Outer half of a toy robot's rolling right foot. Places are (y back, z above floor); depth counts outward from the seam, in mm.

1. Wheels, 9 wide across the seam: 16 diameter at (-26.5, 8), 20 at (23, 10). The first runs on a 2 mm axle ending at depth 10.
2. Gearbox: its outer face is at depth 19.6, with sockets 3.7 wide and 1 deep at (-16.6, 21) and (12.5, 24.2). A 12.1 mm gear on the rear wheel's axis reaches depth 10.
3. The shin swings ±10° about (8.5, 34), where it has a 5.36 bore. It fills the foot's top to depth 19.3, from y = -18 to 32.
4. A 3 mm link pin at (-7.5, 31) ends at depth 20.
5. The inner half is screwed on with 2.3 mm screws from its own side.
6. Load: 55 N down, 0.75 N m at the ankle.
7. 200,000 a year.

Everything in this foot lies across the seam, so one ABS shell drawn outward can carry it all on posts and bosses. The wall is 1.8 mm, and the sole clears the floor by 2.2 mm.

The shin turns on a post that rises from the ankle's disc to the seam, 4.8 mm wide there and thicker at its root. A screw ties it to the inner half, so it is held at both ends. A second screw at the toe and a peg at the heel close the seam.

The toe axle sits in a 2.2 mm bearing on a web that ties it to the sole. The link pin has a 3.05 mm bore in its own boss. Two 3.6 mm pegs enter the gearbox's sockets and locate it.

The gear comes down to 3.94 mm above the floor, where the sole's inside would be at 4.3, as the sole rises by 2° outward. A pit, whose floor rises with its draft, thins the sole there to 1.1 mm and leaves 0.3 mm of air.

The model, in FreeCAD:

```python
"""Right foot outer."""

import math
import FreeCAD as App
import Part
from FreeCAD import Vector

WALL = 1.8  # shell wall
DRAFT = 0.75  # bosses, ribs and pockets
PILOT_D, PILOT_DEEP, PIN_DRAFT = 1.85, 19, 0.6  # a longer core pin would bend
LEAD_IN = 0.4
POST_D, SPIGOT_D, SPIGOT_H = 4.8, 3.8, 0.8  # the post's spigot locates the other half
PEG_H = 3
REACH = 32  # further from a seam than any shell goes


def both_ways(*points):
    """An outline from its right half, listed from the top down."""
    return [*points, *[(-p[0], *p[1:]) for p in reversed(points) if p[0]]]


def box(u0, u1, v0, v1):
    return [(u0, v0), (u1, v0), (u1, v1), (u0, v1)]


def tan(degrees):
    return math.tan(math.radians(degrees))


ANKLE = (8.5, 34)
LINK_OFFSET = (-16, -3)  # the parallel link's pins, from hip and ankle: the body's weight lies between leg and link and loads both
LINK_FOOT = (ANKLE[0] + LINK_OFFSET[0], ANKLE[1] + LINK_OFFSET[1])
LINK_PIN_D = 3
LINK_PIN_L = 40
LINK_BOSS_D = 5.2
LINK_BOSS_X = 15
SOLE = 2.2
FOOT_LEAN, FOOT_CROWN, FOOT_SOFT = 2, 2, 0.2
FOOT = [
    (-44.7, 10.6, 14, 4.4, 1.2, 1.2, 1.6, 1.6), (-44.3, 8.3, 17, 10.4, 3, 2.5, 4, 3.5), (-43, 5.4, 22.5, 16.5, 5, 4, 9, 6), (-39.6, 3.6, 28.4, 21.4, 7, 5.5, 13, 8.5),
    (-32.5, 2.6, 33, 24.2, 7, 5.5, 16, 10.5),
    (-25, SOLE, 36.4, 25, 6, 4.4, 18, 9.5), (-16, SOLE, 41, 25.2, 4.6, 3, 23, 7), (-5, SOLE, 40.4, 25.1, 3.4, 2.2, 20, 4.2),
    (10, SOLE, 37.5, 24.6, 3, 1.8, 19, 3.4),
    (24, SOLE, 37.5, 23.6, 2.4, 1.4, 14, 3.8), (32.5, SOLE, 36, 22.4, 2.4, 1.6, 14, 7.6), (37.6, 2.6, 29, 19, 3, 2.4, 10, 7), (40.6, 3.8, 22, 14, 3, 3, 6, 5)]
INSTEP = [(-29.5, 30), (-28, 35.4), (-22.6, 44.2, 1.5), (-20, 44.2), (-20, 30)]
INSTEP_ROOM = [(-27.4, 30), (-26, 34.8), (-22.8, 40), (-21.7, 40), (-21.7, 30)]
INSTEP_FRONT = both_ways((6.4, 46), (13, 30), (13, 26))  # (x, z): its sides slope
FOOT_MOUTH = both_ways((0, 32), (11.8, 31.4), (19.7, 22.4), (19.7, -8.4), (13, -17.4), (0, -18.4))  # (x, y): the shin swings in it
ANKLE_BASE_D, ANKLE_DISC_D, ANKLE_CHEEK = 28, 21, (19.7, 23.8)
FOOT_SCREWS = [(-37.4, 16.2), ANKLE]
HEEL_PEG = (35.4, 19.5)
BAND = [(-34, 38), (-31.4, 38), (-29.6, 28.6), (-25, 25), (-16, 24.8), (-7.6, 17.6), (29, 17.6), (34.5, 24.4), (43, 26), (43, 13.6), (33.5, 13), (30, 8.4),
        (-9.6, 8.4), (-17.5, 19.6), (-27.4, 21), (-32.6, 27)]
WHEEL_D = 20
WHEEL_W = 9
TOE_WHEEL_D = 16
AXLE, TOE_AXLE = (23, WHEEL_D / 2), (-26.5, TOE_WHEEL_D / 2)
TOE_AXLE_D = 2
TOE_AXLE_L = 20
GEAR_STEP = 2.5
PLATE = (4.9, 7.5)  # the gearbox's plate, from and to
LID = (17.8, 19.6)
GEAR_X = [PLATE[1] + 0.3 + GEAR_STEP * k for k in (3, 2, 1, 0)]  # inner face of each stage
CASE_SCREWS, CASE_PEG_D, CASE_PEG_H = [(-16.6, 21), (12.5, 24.2)], 3.6, 0.9


def spot(axis, at, h):
    """The point at h along an axis, over a place given in the other two."""
    return Vector(*{"x": (h, *at), "y": (at[0], h, at[1]), "z": (*at, h)}[axis])


def rod(at, start, end, d, draft=0):
    """A round bar along x of diameter d at its start, which narrows by its draft."""
    base, way, length = Vector(start, *at), Vector(math.copysign(1, end - start), 0, 0), abs(end - start)
    if draft:
        return Part.makeCone(d / 2, d / 2 - length * tan(draft), length, base, way)
    return Part.makeCylinder(d / 2, length, base, way)


def seam_down(bar, at):
    """A round bar along x, with its seam edge turned to the underside."""
    return bar.rotated(Vector(0, *at), Vector(1, 0, 0), 180)


def inset_corners(points, inset):
    """The corners of an outline, moved inward: one point for a sharp corner, the three of its arc for a round one."""
    flat = [Vector(p[0], p[1], 0) for p in points]
    turn = math.copysign(1, sum(a.cross(b).z for a, b in zip(flat, flat[1:] + flat[:1])))
    corners = []
    for k in range(len(flat)):
        a = (flat[k] - flat[k - 1]).normalize()
        b = (flat[(k + 1) % len(flat)] - flat[k]).normalize()
        bend = math.atan2(a.cross(b).z, a.dot(b))
        inward = Vector(-(a + b).y, (a + b).x, 0).normalize() * turn
        p = flat[k] + inward * (inset / math.cos(bend / 2))
        if len(points[k]) == 2:
            corners.append([p])
            continue
        r = max(points[k][2] - inset * math.copysign(1, bend * turn), 0.2)
        leg = r * abs(math.tan(bend / 2))
        corners.append([p - a * leg, p + (b - a).normalize() * (r / math.cos(bend / 2) - r), p + b * leg])
    return corners


def contour(axis, points, h, inset=0):
    """A closed outline at height h; a third number in a point rounds that corner."""
    corners = [[spot(axis, (p.x, p.y), h) for p in corner] for corner in inset_corners(points, inset)]
    edges = []
    for corner, following in zip(corners, corners[1:] + corners[:1]):
        if len(corner) == 3:
            edges.append(Part.Arc(*corner).toShape())
        edges.append(Part.makeLine(corner[-1], following[0]))
    return Part.Wire(edges)


def prism(axis, points, start, end, draft=0, inset=0):
    """An outline drawn out from start to end, which narrows by its draft."""
    base = contour(axis, points, start, inset)
    if not draft:
        return Part.Face(base).extrude(spot(axis, (0, 0), end - start))
    return Part.makeLoft([base, contour(axis, points, end, inset + abs(end - start) * tan(draft))], True, True)


def turned(at, points):
    """A body of revolution about a line along x; points are (x, radius)."""
    profile = [Vector(x, at[0], at[1] - r) for x, r in points]
    return Part.Face(Part.makePolygon(profile + profile[:1])).revolve(Vector(0, *at), Vector(1, 0, 0), 360)


def last_before(values, s):
    """The index of the last of the rising values that is not over s."""
    return sum(1 for v in values if v <= s) - 1


def between(rows, s):
    """The row at s, on curves through the given rows that never overshoot them."""
    k = min(max(last_before([r[0] for r in rows], s), 0), len(rows) - 2)

    def rate(j, i):
        return (rows[j + 1][i] - rows[j][i]) / (rows[j + 1][0] - rows[j][0])

    def slope(j, i):
        p, q = rate(max(j - 1, 0), i), rate(min(j, len(rows) - 2), i)
        return 2 * p * q / (p + q) if p * q > 0 else 0

    step = rows[k + 1][0] - rows[k][0]
    t = (s - rows[k][0]) / step
    return [(1 + 2 * t) * (1 - t) ** 2 * rows[k][i] + t * t * (3 - 2 * t) * rows[k + 1][i] + step * t * (1 - t) * ((1 - t) * slope(k, i) - t * slope(k + 1, i))
            for i in range(8)]


def inset_row(rows, s, inset):
    """The row of the surface that lies inset under the form's own."""
    first, last = rows[0][0], rows[-1][0]
    row = between(rows, min(max(s, first), last))
    if not inset:
        return row
    near = []
    for k in range(-20, 21):
        t = s + inset * k / 20
        if first - 1e-6 <= t <= last + 1e-6:
            near.append((between(rows, t), math.copysign(math.sqrt(max(inset**2 - (t - s) ** 2, 0)), inset)))
    least, most = (min, max) if inset > 0 else (max, min)
    v0, v1, h = most(r[1] + d for r, d in near), least(r[2] - d for r, d in near), least(r[3] - d for r, d in near)
    moved = v0 - row[1], row[3] - h, row[2] - v1, row[3] - h
    return [s, v0, v1, h, *(max(facet - 0.6 * m, 0.3 * facet) for facet, m in zip(row[4:], moved))]


def section(row):
    """Corners of a section, from the seam over the top and back to the seam."""
    _, v0, v1, h, a0, b0, a1, b1 = row
    fit = min(1, 0.85 * (v1 - v0) / (a0 + a1))
    left, right = v0 + a0 * fit, v1 - a1 * fit
    run = 0.35 * (right - left)
    eave = h - min(run * tan(FOOT_CROWN), 0.4 * h)
    low0, low1 = max(eave - b0, 0.2 * h), max(eave - b1, 0.2 * h)
    return [(v0, 0), (v0 + min(low0 * tan(FOOT_LEAN), 0.7 * a0 * fit), low0), (left, eave), (left + run, h), (right - run, h), (right, eave),
            (v1 - min(low1 * tan(FOOT_LEAN), 0.7 * a1 * fit), low1), (v1, 0)]


def hull(rows, inset=0):
    """The half body of a form on one side of its seam; with an inset, the body that far under its skin. Its ends have draft."""
    fine = [between(rows, rows[0][0] + (rows[-1][0] - rows[0][0]) * k / 200) for k in range(201)]
    run = [0]
    for a, b in zip(fine, fine[1:]):
        run.append(run[-1] + math.hypot(b[0] - a[0], max(abs(b[i] - a[i]) for i in (1, 2, 3))))
    wires, count = [], min(4 * len(rows) - 5, 23)
    for k in range(count):
        length = run[-1] * k / (count - 1)
        j = min(last_before(run, length), 199)
        t = (j + (length - run[j]) / (run[j + 1] - run[j])) / 200
        s = rows[0][0] + inset + t * (rows[-1][0] - rows[0][0] - 2 * inset)
        corners = section(inset_row(rows, s, inset))
        poles = [corners[0], *[(a[0] + f * (b[0] - a[0]), a[1] + f * (b[1] - a[1])) for a, b in zip(corners, corners[1:])
                               for f in (FOOT_SOFT, 1 - FOOT_SOFT)][1:-1], corners[-1]]
        points = [Vector(h, s + h * tan(1.2) * (1 - 2 * t), v) for v, h in poles]
        spans = len(points) - 2
        curve = Part.BSplineCurve()
        curve.buildFromPolesMultsKnots(points, [3] + [1] * (spans - 1) + [3], [float(n) for n in range(spans + 1)], False, 2)
        wires.append(Part.Wire([curve.toShape()]))
    skin = Part.makeLoft(wires, False, False, False, 8).Faces[0]
    rail0, rail1, first, last = sorted(skin.Edges, key=lambda e: abs(e.CenterOfMass.x))
    chords = [Part.makeLine(e.Vertexes[0].Point, e.Vertexes[-1].Point) for e in (first, last)]
    faces = Part.Compound([skin, Part.Face(Part.Wire([first, chords[0]])), Part.Face(Part.Wire([last, chords[1]])),
                           Part.Face(Part.Wire([rail0, chords[0], rail1, chords[1]]))])
    faces.sewShape()
    shell = faces.Shells[0]
    solid = Part.Solid(shell)
    if solid.Volume < 0:
        shell.reverse()
        solid = Part.Solid(shell)
    return solid


def patch(rows, points, rise):
    """The part of a form within an outline, standing proud of the skin by rise."""
    return hull(rows, -rise).common(prism("x", points, 0, REACH, DRAFT))


def bore(at, start, end, d, draft=0, lead=LEAD_IN):
    """A hole with a lead-in chamfer at its start."""
    return rod(at, start, end, d, draft).fuse(rod(at, start, start + math.copysign(lead + 0.1, end - start), d + 2 * lead, 45))


def pilot(at, floor):
    return rod(at, 0, min(floor, PILOT_DEEP), PILOT_D, PIN_DRAFT)


def posts(places):
    """Screw posts, cored down to the wall, or as near as the pin reaches, so that they leave no sink mark on it."""
    return [rod(p, 0, REACH, POST_D, -PIN_DRAFT).cut(pilot(p, REACH)) for p in places]


def spigots(places, d=SPIGOT_D, taper=8):
    return [rod(p, 0, -SPIGOT_H, d, taper).cut(rod(p, 0, -SPIGOT_H, PILOT_D, -8)) for p in places]


def shifted(points, at):
    return [(p[0] + at[0], p[1] + at[1]) for p in points]


def foot_body(inset=0):
    instep = prism("x", INSTEP_ROOM, 0, 14, 1, inset - WALL) if inset else prism("x", INSTEP, 0, 14, 3)
    instep = instep.common(prism("y", INSTEP_FRONT, -REACH, 0, 0, inset))
    return hull(FOOT, inset).fuse(instep).removeSplitter()


def foot_notches():
    """The mouth for the shin and the two wheel slots."""
    slots = [prism("x", box(y - half, y + half, -1, SOLE + WALL + 1), 0, WHEEL_W / 2 + 0.6, DRAFT) for y, half in ((AXLE[0], 9), (TOE_AXLE[0], 7.8))]
    return [prism("z", FOOT_MOUTH, 30, 52), *slots]


def ankle_room():
    """The foot's inside, which reaches up into the cone that carries the ankle's disc."""
    near, far = ANKLE_CHEEK
    floor = far - 2.2
    room = foot_body(WALL).cut(rod(ANKLE, floor, REACH, ANKLE_DISC_D + 4, -8))
    cone = seam_down(rod(ANKLE, near - 1, floor, ANKLE_BASE_D - 3.2, 45), ANKLE)
    return room.fuse(cone).removeSplitter()


def gear_pit():
    """Thins the sole under the axle gear."""
    return prism("x", box(AXLE[0] - 4.5, AXLE[0] + 4.5, SOLE + 1.3, 6), 0, GEAR_X[3] + GEAR_STEP + 1, DRAFT)


def foot_half():
    near, far = ANKLE_CHEEK
    base, disc, hub = ANKLE_BASE_D / 2, ANKLE_DISC_D / 2, WHEEL_W / 2 + 0.3
    face = [(far, 7.6), (far - 0.4, 7.2), (far - 0.4, 5.4), (far, 5), (far, 3), (far - 0.4, 2.6), (far - 0.4, 0)]

    room = ankle_room()
    room = room.cut(posts(FOOT_SCREWS[:1]))
    room = room.cut(rod(HEEL_PEG, 0, REACH, 4, -0.5))
    # a cored bearing on a web to the sole
    bearing = seam_down(rod(TOE_AXLE, hub, REACH, TOE_AXLE_D + 2.4, -PIN_DRAFT), TOE_AXLE)
    web = prism("x", shifted(box(-0.6, 0.6, -TOE_AXLE[1], 0), TOE_AXLE), hub, REACH, -PIN_DRAFT)
    room = room.cut(bearing.fuse(web).cut(rod(TOE_AXLE, hub, REACH, TOE_AXLE_D - 0.2, PIN_DRAFT)))
    room = room.cut([rod(p, LID[1], REACH, 4.4, -DRAFT) for p in CASE_SCREWS])  # these hold the gearbox between the halves
    room = room.fuse(gear_pit()).removeSplitter()

    half = foot_body().fuse(patch(FOOT, BAND, 0.4)).removeSplitter()
    half = half.fuse(turned(ANKLE, [(near, 0), (near, base), (near + 0.9, base - 0.1), (far - 0.6, disc + 0.6), (far + 0.2, disc - 0.2), (far + 0.2, 0)]))
    half = half.cut(turned(ANKLE, [(REACH, 0), (REACH, disc + 1.5), (far, disc + 0.3), *face]))
    half = half.cut(room)
    half = half.cut(foot_notches()).removeSplitter()
    half = half.fuse(rod(LINK_FOOT, LINK_BOSS_X, REACH, LINK_BOSS_D, -PIN_DRAFT).common(hull(FOOT, 0.6)))  # carries the link's pin
    half = half.cut(bore(LINK_FOOT, LINK_BOSS_X, LINK_PIN_L / 2 + 0.2, LINK_PIN_D + 0.05))
    half = half.cut(bore(TOE_AXLE, hub, TOE_AXLE_L / 2 + 0.2, TOE_AXLE_D + 0.2, PIN_DRAFT))
    half = half.fuse(rod(ANKLE, 0, far - 1.5, POST_D, -PIN_DRAFT))
    half = half.cut(pilot(ANKLE, far - 2.2))
    half = half.fuse([*spigots(FOOT_SCREWS), rod(HEEL_PEG, 0, -PEG_H, 2),
                      *[rod(p, LID[1] + 0.1, LID[1] - CASE_PEG_H, CASE_PEG_D, 4) for p in CASE_SCREWS]])
    return half.removeSplitter()


part = foot_half()

result = part.mirror(Vector(0, 0, 0), Vector(1, 0, 0))
Part.show(result)
```
